Each foot of a worn lifting frame stands on a flat aluminium sole plate, which needs grip under its heel on wet steel decks. Measure from the centre of the heel's curve, in mm, with x forward and y outward. The plate's heel is a half circle of 54 radius, with straight sides at y ±54 running forward. On the outer side a wing for the ankle hinge spans x −49 to 31 and reaches y 114. Three lightening windows pierce the plate, about 2,800 mm² together: one at x −38 to −18 and y −36 to 36, one at x −10 to 29 and y −45 to −20, and one at x −10 to 24 and y 22 to 44. Four M5 button heads, 9.5 across and 2.75 high, stand down from the wing at x −22 and 4, y 73 and 105. A separate tread under the ball of the foot begins at x 69. With wearer, frame and load on one heel, the plate carries up to 1.4 kN. Left and right feet are mirror images. Ten a year.

Natural rubber soling grips well, and it comes as sheet that can be cut without a mould. The tread is one flat piece, glued to the plate. Until its grooves are cut it serves either foot, turned over for the right.

Thickness follows from the screws. Their heads are 2.75 mm high, so 4 mm of rubber keeps them 1.25 mm off the deck until it wears. Each head sits in a 10.5 mm hole, 0.5 mm clear all round.

The tread covers the heel and the whole wing, because the frame's share of the load comes down through the hinge there. It ends at the wing's front edge and leaves the arch bare. It covers about 12,800 mm², and its grooves leave 10,000 of them on the ground. Some 2,000 of these lie under the plate's windows, without backing, so 1.4 kN on the other 8,000 makes some 0.18 MPa, which is light for solid rubber.

A plain face would miss the need for grip on wet decks: water under its middle would have over 40 mm to go to an edge, and could let the heel slide. So the face toward the deck has six grooves across the foot, 3 mm wide, 2 mm deep and at 12 mm pitch, open at both edges. No spot is then more than 7 mm from a groove or an edge. Two of the grooves run through the screw holes and drain them. When wear brings the screw heads to the deck, 0.75 mm of the grooves' depth is left.

The grooves are cut once it is settled which foot the piece serves. The model shows the left foot's; a right one has them in its other face, so that the plain face is always the glued one.

The model, in FreeCAD:

```python
"""Heel tread, drawn for the left foot. The centre of the heel's curve lies at x = -24, and z = 0 is the middle of the thickness."""

import FreeCAD as App
import Part
from FreeCAD import Vector
from math import hypot, radians, sin, sqrt

ROLL_Y, ROLL_Z = 110, 905  # hip roll axis
SPLAY = 3.5  # each leg stands out by this angle
HIP_OUT, HIP_UP = 115, 18  # from the roll axis to the hip centre
KNEE = (-12, -405)  # from the hip
SHANK_LEAN = 2
ANKLE = (-6, -431)  # from the knee, along the shank
ANKLE_DROP = 73.5  # from the ankle pin to the foot hinge
FOOT_Y = 190
TREAD = 4
GROOVE, GROOVE_DEPTH, GROOVE_PITCH = 3, 2, 12  # they let the water out from under the heel
BOOT = 108  # outside, at heel: it takes a work boot 118 wide and 305 long
HEEL_X = -24
ANKLE_FOOT = 76
HINGE_BOLTS = [(x, y) for x in (-13, 13) for y in (-16, 16)]
X, Y, Z = Vector(1, 0, 0), Vector(0, 1, 0), Vector(0, 0, 1)


def leg_frames():
    """Frames of thigh, shank and ankle block."""
    roll_frame = App.Placement(Vector(0, ROLL_Y, ROLL_Z), App.Rotation(X, SPLAY))
    thigh = roll_frame * App.Placement(Vector(0, HIP_OUT, HIP_UP), App.Rotation())
    shank = thigh * App.Placement(Vector(KNEE[0], 0, KNEE[1]), App.Rotation(Y, SHANK_LEAN))
    return thigh, shank, shank * App.Placement(Vector(ANKLE[0], 0, ANKLE[1]), App.Rotation(Y, -SHANK_LEAN))


HINGE_AT = leg_frames()[2].multVec(Vector(0, 0, -ANKLE_DROP)) - Vector(0, FOOT_Y, 0)
SOLE_BOLTS = [(HINGE_AT.x + x, HINGE_AT.y + y) for x, y in HINGE_BOLTS]


def plan():
    """The heel of the boot and the sole's wing in one face, at the underside."""
    heel, r = BOOT / 2, 4
    x0, x1 = HINGE_AT.x - ANKLE_FOOT / 2 - 2, HINGE_AT.x + ANKLE_FOOT / 2 + 2
    y1 = HINGE_AT.y + 25
    mid = r * (1 - sin(radians(45)))  # from a corner's sides to the middle of its arc

    def at(x, y):
        return Vector(x, y, -TREAD / 2)

    heel_start = at(x0, sqrt(heel**2 - (x0 - HEEL_X) ** 2))  # where the wing meets the heel's curve
    edges = [
        Part.LineSegment(at(HEEL_X, -heel), at(x1, -heel)),
        Part.LineSegment(at(x1, -heel), at(x1, y1 - r)),
        Part.Arc(at(x1, y1 - r), at(x1 - mid, y1 - mid), at(x1 - r, y1)),
        Part.LineSegment(at(x1 - r, y1), at(x0 + r, y1)),
        Part.Arc(at(x0 + r, y1), at(x0 + mid, y1 - mid), at(x0, y1 - r)),
        Part.LineSegment(at(x0, y1 - r), heel_start),
        Part.Arc(heel_start, at(HEEL_X - heel, 0), at(HEEL_X, -heel)),
    ]
    return Part.Face(Part.Wire([e.toShape() for e in edges]))


tread = plan().extrude(Z * TREAD)
cutters = [Part.makeCylinder(10.5 / 2, 2 * TREAD, Vector(x, y, -TREAD)) for x, y in SOLE_BOLTS]
tread = tread.cut(cutters)
for k in range(-4, 2):  # grooves in the deck's face, counted from the front screws; a right foot's piece has them in the other face
    x = SOLE_BOLTS[-1][0] + k * GROOVE_PITCH
    tread = tread.cut(Part.makeBox(GROOVE, 3 * BOOT, GROOVE_DEPTH + TREAD / 2, Vector(x - GROOVE / 2, -BOOT, -TREAD)))

result = tread.removeSplitter()
Part.show(result)
```
